This part keeps a standard hobby servo seated on the side of a robot arm's turret. Pegs on the turret already take the servo's torque; the part only has to stop the ears from lifting off them.

Datum: middle of the servo, z = 0 on the back of its ears, z towards the turret.
- Servo case 40.4 × 20 mm, ears 54.5 mm long and 2.5 mm thick.
- At the +x end a grommet stands out 2.4 mm, 7 mm wide, with a lead of three 1.2 mm cores. The part must slide over it with the lead folded flat.
- Turret wall at z = 3.6; the pad under the ears is 24.4 mm wide.
- Two M3 × 16 thread-forming screws come through the wall at (0, ±16), their heads flush with its inner face at z = 8.6.
- 20 a year, indoors.

Only the ears need pressing, so a flat frame around the case is enough: 52 × 38 mm and 4 mm thick, with a 40.9 × 20.5 mm window. It is printed solid in PLA on its outer face, bosses up, without support.

Two 7 mm bosses reach towards the wall beside the pad. They are 3.4 mm high where the wall is 3.6 mm away. The 0.2 mm gap means that the screws pull the frame onto the ears first. Its sides, 8.75 × 4 mm over a span of about 42 mm, then bend until the bosses meet the wall, at roughly 20 N a screw (PLA, 3 GPa). Each ear is thus pressed with about 20 N, and tightening further adds nothing. That is enough: the servo's 1 N m puts 10 N on each of the four pegs, and their taper of 0.3 mm a side in 2 mm turns this into a lift of about 3 N at each ear.

The screws cut their own thread in 2.5 mm holes. Frame and boss together give 7.4 mm of length for it, so no nut is needed; the tips stand out behind.

A stepped notch in the window passes first the grommet and then the folded lead. It leaves 1.7 mm of frame at that end, and 0.7 mm at the chamfered outer edge, which is acceptable because the pegs take the torque.

The model, in CadQuery:

```python
"""Servo plate."""

import cadquery as cq

PILOT = 2.5  # M3 thread-forming screw in PLA
MOUTH = 0.3  # lead-in of the screw holes, and room round the grommet
LEAD_IN = 0.4
WIRE = 1.2  # one core of a servo's lead
SERVO_L = 40.4
SERVO_W = 20
SERVO_EAR_T = 2.5
GROMMET_H, GROMMET_W = 2.4, 7
WINDOW_L, WINDOW_W = SERVO_L + 0.5, SERVO_W + 0.5
LEAD_ROOM_L, LEAD_ROOM_W = GROMMET_H + WIRE + 0.5, 3 * WIRE + 0.8  # passes the grommet with its lead folded flat
NIP = 0.2  # left between each boss and the turret's wall
CHEEK_OUT = 30
PAD_H = 1.1
SERVO_Y = CHEEK_OUT + PAD_H + SERVO_EAR_T
PLATE_W, PLATE_H, PLATE_T, PLATE_R = 38, 52, 4, 5
PLATE_SCREW_X, PLATE_BOSS_D = 16, 7
PLATE_BOSS_H = SERVO_Y - CHEEK_OUT - NIP  # the plate keeps the ears on their pegs

screws = [(0, -PLATE_SCREW_X), (0, PLATE_SCREW_X)]

plate = (
    cq.Workplane("XY")
    .rect(PLATE_H, PLATE_W)
    .extrude(-PLATE_T)
    .edges("|Z")
    .fillet(PLATE_R)
    .faces("<Z")
    .chamfer(1)
    .cut(cq.Workplane("XY").rect(WINDOW_L, WINDOW_W).extrude(-PLATE_T))
)
plate = plate.faces(">Z").wires(cq.selectors.LengthNthSelector(0)).edges().chamfer(LEAD_IN)

bosses = (
    cq.Workplane("XY", origin=(0, 0, 1 - PLATE_T))
    .pushPoints(screws)
    .circle(PLATE_BOSS_D / 2)
    .extrude(PLATE_T - 1 + PLATE_BOSS_H)
)
plate = plate.union(bosses)

# grommet and lead pass here
servo_end = cq.Workplane("XY", origin=(SERVO_L / 2, 0, 0))
plate = plate.cut(servo_end.rect(2 * (GROMMET_H + MOUTH), GROMMET_W + 2 * MOUTH).extrude(-PLATE_T))
plate = plate.cut(
    cq.Workplane("XY", origin=(SERVO_L / 2, 0, 0)).rect(2 * LEAD_ROOM_L, LEAD_ROOM_W).extrude(-PLATE_T)
)

result = (
    plate.copyWorkplane(cq.Workplane("XY", origin=(0, 0, PLATE_BOSS_H)))
    .pushPoints(screws)
    .cskHole(PILOT, PILOT + 2 * MOUTH, 90)
)
```
